- Decorative light panel under the right headlight of a small drone. It spreads a white lamp's light and hides the lamp.
- Datum: the nose's front corner on the seam between the two body shells. Seen from outside, x runs right and y up, along an upright plane, here called the facet. The wall's outer face meets it at the seam and leans inward from there, by 2° going up and by 10° going down.
- The opening crosses the seam. Its corners are (-3.2, 0), (-4.2, -2), (-11, -3.5), (-15.3, -3), (-15.7, 0), (-14.6, 3) and (-5.6, 2.8) mm.
- The shell walls are about 1.05 mm thick. The panel is lowered in from above, behind the lower shell's wall, before the upper shell closes.
- The lamp board's face lies 5 mm behind the facet, centred at (-9.5, -0.5).
- It must not fall outward if its adhesive fails.
- Outdoor use, dry weather; no load beyond handling.
- 50,000 a year.

The lamp is only 5 mm behind the facet, so a clear panel would show it as a bright dot. I mould the panel in opal polycarbonate, which scatters the light and withstands knocks outdoors. The outline follows the opening with 0.1 mm of play all round. The plate is 1.15 mm thick and its face sits 0.6 mm below the facet, out of the way of scuffs except along its foot, where the wall leans back until the two are flush.

Small flat-topped pyramids cover the front at 1.45 mm pitch. Each is 1.1 mm square and 0.3 high, with sides drafted 40°, so they break up the light and release easily from the tool. The four in the lowest row stand up to 0.16 mm proud of the leaning wall and can scuff, which costs only looks.

Behind the plate a bar 13.8 mm long, 2.4 high and 1 thick reaches 0.6 to 0.7 mm past the opening at each end. These ears catch behind the wall, so the panel can't drop out forward. A plain bar would stand 0.5 to 0.7 mm clear of the wall and leave the panel's depth to a fixture. So below the seam I thicken the ears forward by that much, with the lower wall's own 10° lean, until they rest on its inner face. Pressed outward onto these stops while the adhesive sets, the panel lies 0.6 mm below the facet. The stops end 0.2 mm below the seam, clear of the upper shell. Apart from their slope everything lies in flat layers, and the mould needs no slides.

CAD program (build123d, mm):

```python
"""Right prism panel."""

import functools
import math
from build123d import *

DRAFT = 1.0
PLAY = 0.1
WALL, LIP_DRAFT = 1.05, 10  # the lower shell's wall, and its lean below the seam
PRISM_PANEL = [(3.2, 0), (4.2, -2), (11, -3.5), (15.3, -3), (15.7, 0), (14.6, 3), (5.6, 2.8)]  # along the facet, and up from the seam
PANEL_SUNK, PANEL_T, PRISM_PITCH = 0.6, 1.15, 1.45


def tan(angle):
    return math.tan(math.radians(angle))


def outline(points, radius=0, inset=0.0, z=0.0):
    """A polygon at height z, moved in by inset, with its corners rounded."""
    radii = list(radius) if isinstance(radius, (list, tuple)) else [radius] * len(points)
    spots = [Vector(x, y, z) for x, y in points]
    turn = math.copysign(1, sum(a.cross(b).Z for a, b in zip(spots, spots[1:] + spots[:1])))
    corners = []
    for k, spot in enumerate(spots):
        u, v = (spot - spots[k - 1]).normalized(), (spots[(k + 1) % len(spots)] - spot).normalized()
        inward = Vector(0, 0, turn).cross(u + v) / (1 + u.dot(v))
        spot, convex, half = spot + inward * inset, math.copysign(1, u.cross(v).Z * turn), math.acos(max(-1, min(1, u.dot(v)))) / 2
        r = max(radii[k] - convex * inset, 0.2) if radii[k] else 0
        corners.append((spot - u * r * math.tan(half), spot + inward.normalized() * convex * r * (1 / math.cos(half) - 1), spot + v * r * math.tan(half), r))
    edges = []
    for (a, b, c, r), following in zip(corners, corners[1:] + corners[:1]):
        edges += [*([Edge.make_three_point_arc(a, b, c)] if r else []), Edge.make_line(c, following[0])]
    return Wire(edges)


def prism(points, z0, z1, draft=DRAFT, radius=0, inset=0.0):
    """A drafted extrusion: true to size at z0, narrowing toward z1."""
    return Solid.make_loft([outline(points, radius, inset, z0), outline(points, radius, inset + abs(z1 - z0) * tan(draft), z1)], ruled=True)


def rectangle(x0, x1, y0, y1):
    return [(x0, y0), (x1, y0), (x1, y1), (x0, y1)]


def block(x0, x1, y0, y1, z0, z1, draft=0.0, radius=0, inset=0.0):
    return prism(rectangle(x0, x1, y0, y1), z0, z1, draft, radius, inset)


@functools.cache
def make_left_prism_panel():
    face, back = -PANEL_SUNK, -PANEL_SUNK - PANEL_T
    field = Face(outline(PRISM_PANEL, inset=0.7))
    spots = [(4.4 + i * PRISM_PITCH, (j - 1.6) * PRISM_PITCH) for i in range(8) for j in range(4)]
    with BuildPart() as panel:
        add(prism(PRISM_PANEL, back, face, 0, inset=PLAY))
        add(block(2.6, 16.4, -1.2, 1.2, back - 1, back, 0, 0.4))  # lugs behind the wall
        # Below the seam the lugs rest on the wall's inner face, which sets the panel's depth
        add(block(2.6, 16.4, -1.2, -0.2, back, -WALL, 0, [0.4, 0.4, 0, 0]).split(Plane((0, 0, -WALL), z_dir=(0, -tan(LIP_DRAFT), 1)), Keep.BOTTOM))
        add([block(x - 0.55, x + 0.55, y - 0.55, y + 0.55, face, face + 0.3, 40) for x, y in spots if field.is_inside((x, y, 0))])
    return panel.part


with BuildPart() as panel:
    add(make_left_prism_panel().mirror(Plane.YZ))

result = panel.part
```
